Three places in a machine need the same small holder for a ball bearing, screwed to a flat metal face. Two carry the ends of a table's drive shaft; one carries the foot of an adjusting screw.

Measured from the mounting face:
- bearing 8 × 19 × 6, inner ring 11.5 outside, lying against this face;
- the face has a 15 or 16 mm hole on the axis and two M4 threads on a 30 mm circle;
- an 8 mm shaft runs on through the holder in one place, to a pulley that starts 12 mm from the face. Button heads 2.2 high must pass under it;
- thrust of up to 600 N away from the face, in the screw's place.

It should let the bearing follow its shaft before the screws are tightened. Dry side of the machine. 4,500 a year.

One round cap serves all three places. It is turned from aluminium: the face and the bearing's seat come from one chucking, so they are square to each other, and the load is small.

The seat is 18.99 across, a light press, and 6.1 deep, so the bearing stays in the cap during assembly and sits just below the face. Behind it a lip 2.4 thick leaves a 15 mm opening. That clears the inner ring and the shaft, and holds the outer ring. In shear 600 N on the lip is 600/(π × 19 × 2.4) = 4 MPa.

Total height is 8.5; with a screw head that makes 10.7, under the pulley at 12. The outside is 40, which leaves metal round the two screw holes. These are 4.5, so the cap can shift by 0.25 to suit its shaft.

The model, in FreeCAD:

```python
"""Bearing cap."""

import FreeCAD as App
import Part
from FreeCAD import Vector

CLEAR = {3: 3.4, 4: 4.5, 5: 5.5, 6: 6.6}
SMALL_BEARING = (8, 19, 6, 11.5)  # 698: bore, outside, width, inner ring
CAP_D, CAP_HEIGHT, CAP_PCD = 40, 8.5, 30
CAP_SEAT_R = (SMALL_BEARING[1] - 0.01) / 2  # M7 seat

profile = [(CAP_D / 2, 0), (CAP_D / 2, CAP_HEIGHT - 0.5), (CAP_D / 2 - 0.5, CAP_HEIGHT), (7.5, CAP_HEIGHT), (7.5, SMALL_BEARING[2] + 0.1),
           (CAP_SEAT_R, SMALL_BEARING[2] + 0.1), (CAP_SEAT_R, 0.5), (CAP_SEAT_R + 0.5, 0)]
points = [Vector(r, 0, z) for r, z in profile]
section = Part.Face(Part.makePolygon([*points, points[0]]))
part = section.revolve(Vector(0, 0, 0), Vector(0, 0, 1), 360)

holes = [Part.makeCylinder(CLEAR[4] / 2, CAP_HEIGHT + 2, Vector(x, 0, -1)) for x in (CAP_PCD / 2, -CAP_PCD / 2)]

result = part.cut(holes)
Part.show(result)
```
